Fixed half of the fold joint in a drone's arm. Datum: the fold pin's axis; x outward, z up, arm level.

- Inboard: a round stub, 35 mm, axis at z = 14, ending at x = -13. It has 4.1 mm cross holes at x = -18.5.
- Outboard: a 30 mm wide tongue with a 1 mm bush flange on each side, on an 8 mm pin. It swings from level to 90 degrees down. Its belly is at z = -8 when level.
- Flight stop: the tongue's flange meets this part at x = 25, above the pin.
- A latch lever, 24 mm wide, turns on a 5 mm pin at (20, 34), with a spring around that pin.
- An 8 mm sprung plunger at (17, 1), its end domed 1.5 mm high, stands 4.5 mm out of the tongue's right face and must lock the level arm; a thumb releases it.
- Leads with a 16 x 8 mm plug pass inside, over the pin.
- 58 N m upward at full thrust. Outdoors, wet. 1,200 a year.

Stop faces, pin bores and stub seat must agree closely, so I mill the fork from one block of 6061 and anodise it with the fits masked.

The cheeks stand 32.1 mm apart, 0.1 over the bush flanges, and are 3.95 mm thick. With the stop loaded about 20 mm above the pin, 58 N m gives 2.9 kN, or 46 MPa under the pin. The back wall at x = -8 meets the tongue's belly when the arm hangs, so it is the folded stop.

A slit sleeve 42 mm long, with four M3 screws, clamps the stub. Two M4 set screws enter the stub's cross holes, so it can't turn or pull out. A 22 mm way carries the leads through.

A ramp in the right cheek presses the plunger in as the arm rises. It then snaps into an 8.4 mm hole, dished to 12 mm for the thumb. The top is cut away for the lever, with a ledge for the spring's legs.

CAD program (build123d, mm):

```python
"""Hinge fork."""

import math
from build123d import *

CLEAR = {3: 3.4, 4: 4.5}
SPOT_D = 6.4
STUB_SEAT = 0.05
PIN_R = 300
AXIS_UP = 14  # tube axis over the fold pin
STUB_D = 35
STUB_TO = 287
FORK_BACK, FORK_BLOCK, FORK_WALL, FORK_FACE = -54, -12, -8, 25
FORK_W, FORK_GAP, FORK_BOTTOM, FORK_TOP, FORK_ROOF = 40, 32.1, -9, 34, 26
FORK_EAR_W, FORK_EAR_H, FORK_ROUND_TO = 54, 13, 1
FORK_SCREWS = [(x, y) for x in (-49, -36) for y in (-23, 23)]
FORK_SLIT_TO, FORK_WAY, LEVER_ROOM_Z = -24, 22, 21.5
STUB_SCREW_X = -18.5
SLIT = 1.2
FOLD_PIN_D = 8
LUG_R = 5
LEVER_PIVOT = (20, 34)
LEVER_W = 24
LEVER_PIN_D = 5
LEVER_PIN_L = 32
SPRING_WIRE = 0.8
SPRING_R = 3.3
SPRING_LEG = 13
SPRING_SEAT = LEVER_PIVOT[1] - SPRING_R - SPRING_WIRE / 2
CATCH_AT = (17, 1)
CATCH_HOLE, CATCH_DISH, RAMP_FROM, RAMP = 8.4, 12, 8, (3, 5)  # in the fork's right cheek
LOW = (Align.CENTER, Align.CENTER, Align.MIN)
UP = (0, 0, 1)
DOWN = (0, 0, -1)
FORE = (1, 0, 0)
LEFT = (0, 1, 0)


def polar(radius, angle):
    return radius * math.cos(math.radians(angle)), radius * math.sin(math.radians(angle))


def bore(d, depth, along, *mouths):
    """Plain holes in the part being built."""
    with Locations(*[Plane(mouth, z_dir=along).location for mouth in mouths]):
        Cylinder(d / 2, depth, align=LOW, mode=Mode.SUBTRACT)


def lead_in(d, size, along, *mouths):
    """Chamfers at the mouths of holes."""
    with Locations(*[Plane(mouth, z_dir=along).location for mouth in mouths]):
        Cone(d / 2 + size, d / 2 - size, 2 * size, align=LOW, mode=Mode.SUBTRACT)


def block(x, y, z, mode=Mode.ADD):
    """A box between two values on each axis."""
    with Locations((sum(x) / 2, sum(y) / 2, sum(z) / 2)):
        Box(abs(x[1] - x[0]), abs(y[1] - y[0]), abs(z[1] - z[0]), mode=mode)


def outline(*points, mode=Mode.ADD):
    """A polygon in the sketch being built, whichever way round its points run."""
    turn = sum(a[0] * b[1] - a[1] * b[0] for a, b in zip(points, points[1:] + points[:1]))
    Polygon(*(points if turn > 0 else points[::-1]), align=None, mode=mode)


def mirrored(half):
    """The points of an outline that is symmetric about its first axis."""
    return [*half, *[(x, -y) for x, y in reversed(half) if y]]


def hollow_corners(sketch):
    """The vertices at which a sketch's outline turns inward."""
    face = sketch.faces()[0]
    ring = [Vector(*polar(0.05, 15 * k + 7), 0) for k in range(24)]
    return ShapeList(v for v in sketch.vertices() if sum(face.is_inside(Vector(v) + r) for r in ring) > 13)


half, (px, pz), slot = FORK_W / 2, LEVER_PIVOT, LEVER_W / 2 + 0.2
with BuildPart() as fork:
    with BuildSketch(Plane.YZ.offset(FORK_BLOCK)) as end:
        outline(*[(y, z) for z, y in mirrored([(FORK_BOTTOM, half), (25.5, half), (29.5, LEVER_PIN_L / 2), (pz + LUG_R + 1, LEVER_PIN_L / 2)])])
        fillet(hollow_corners(end.sketch_local), 4.2)
        fillet([v for v in end.vertices() if abs(v.X) > half - 0.1], 4)
    extrude(amount=FORK_FACE - FORK_BLOCK)
    with BuildSketch(Plane.XZ) as side:
        outline((FORK_BLOCK, FORK_BOTTOM), (19, FORK_BOTTOM), (FORK_FACE, 1), (FORK_FACE, pz + LUG_R + 1.5), (6, FORK_TOP), (FORK_BLOCK, FORK_TOP))
        fillet(side.vertices().sort_by(Axis.Y)[-1], LUG_R - 1)
        fillet(hollow_corners(side.sketch_local), 6)
    extrude(amount=half, both=True, mode=Mode.INTERSECT)
    with BuildSketch(Plane.YZ.offset(FORK_BACK)) as sleeve:
        with Locations((0, AXIS_UP)):
            Circle(half)
            RectangleRounded(FORK_EAR_W, FORK_EAR_H, 1.5)
        fillet(hollow_corners(sleeve.sketch_local), 6.2)
    extrude(amount=FORK_BLOCK - FORK_BACK)
    # the sleeve's round back runs on to the lever's ears
    with BuildSketch(Plane.YZ.offset(FORK_BLOCK)):
        with Locations((0, AXIS_UP)):
            Rectangle(FORK_EAR_W, FORK_W, align=(Align.CENTER, Align.MIN))
        add(sleeve.sketch_local, mode=Mode.SUBTRACT)
    extrude(amount=FORK_ROUND_TO - FORK_BLOCK, mode=Mode.SUBTRACT)
    # the tongue's room; its back wall is the stop of the folded arm
    with BuildSketch(Plane.YZ.offset(FORK_WALL)):
        with Locations((0, FORK_ROOF - 25)):
            RectangleRounded(FORK_GAP, 50, 4.2)
    extrude(amount=40, mode=Mode.SUBTRACT)
    # the lever's room and the seat of the spring's legs
    for x, z in ((px - SPRING_LEG - 3, SPRING_SEAT), (px - 7, LEVER_ROOM_Z)):
        with BuildSketch(Plane.XY.offset(z)):
            with Locations((x + 20, 0)):
                RectangleRounded(40, 2 * slot, 3.2)
        extrude(amount=25, mode=Mode.SUBTRACT)
    bore(STUB_D + STUB_SEAT, STUB_TO - PIN_R - FORK_BACK, FORE, (FORK_BACK, 0, AXIS_UP))
    lead_in(STUB_D + STUB_SEAT, 0.5, FORE, (FORK_BACK, 0, AXIS_UP))
    bore(FORK_WAY, FORK_WALL - FORK_BACK, FORE, (FORK_BACK, 0, AXIS_UP))
    bore(FOLD_PIN_D, FORK_W, LEFT, (0, -half, 0))
    bore(LEVER_PIN_D, FORK_W, LEFT, (px, -half, pz))
    # the catch's hole, dished for a thumb, and the ramp that presses the catch in as the arm rises
    bore(CATCH_HOLE, half, LEFT, (CATCH_AT[0], -half, CATCH_AT[1]))
    lead_in(CATCH_HOLE, (CATCH_DISH - CATCH_HOLE) / 2, LEFT, (CATCH_AT[0], -half, CATCH_AT[1]))
    with BuildSketch(Plane.YZ.offset(RAMP_FROM)):
        outline((-FORK_GAP / 2, FORK_BOTTOM), (-FORK_GAP / 2 - RAMP[0], FORK_BOTTOM), (-FORK_GAP / 2, FORK_BOTTOM + RAMP[1]))
    extrude(amount=FORK_FACE - RAMP_FROM, mode=Mode.SUBTRACT)
    bore(4, FORK_EAR_W, LEFT, (STUB_SCREW_X, -FORK_EAR_W / 2, AXIS_UP))  # two set screws reach into the stub
    ear_top = AXIS_UP + FORK_EAR_H / 2
    bore(SPOT_D, half, UP, *[(x, y, ear_top) for x, y in FORK_SCREWS])
    bore(3, FORK_EAR_H + 4, DOWN, *[(x, y, ear_top) for x, y in FORK_SCREWS])
    bore(CLEAR[3], FORK_EAR_H / 2, DOWN, *[(x, y, ear_top) for x, y in FORK_SCREWS])
    block((FORK_BACK, FORK_SLIT_TO), (-FORK_EAR_W, FORK_EAR_W), (AXIS_UP - SLIT / 2, AXIS_UP + SLIT / 2), Mode.SUBTRACT)

result = fork.part
```
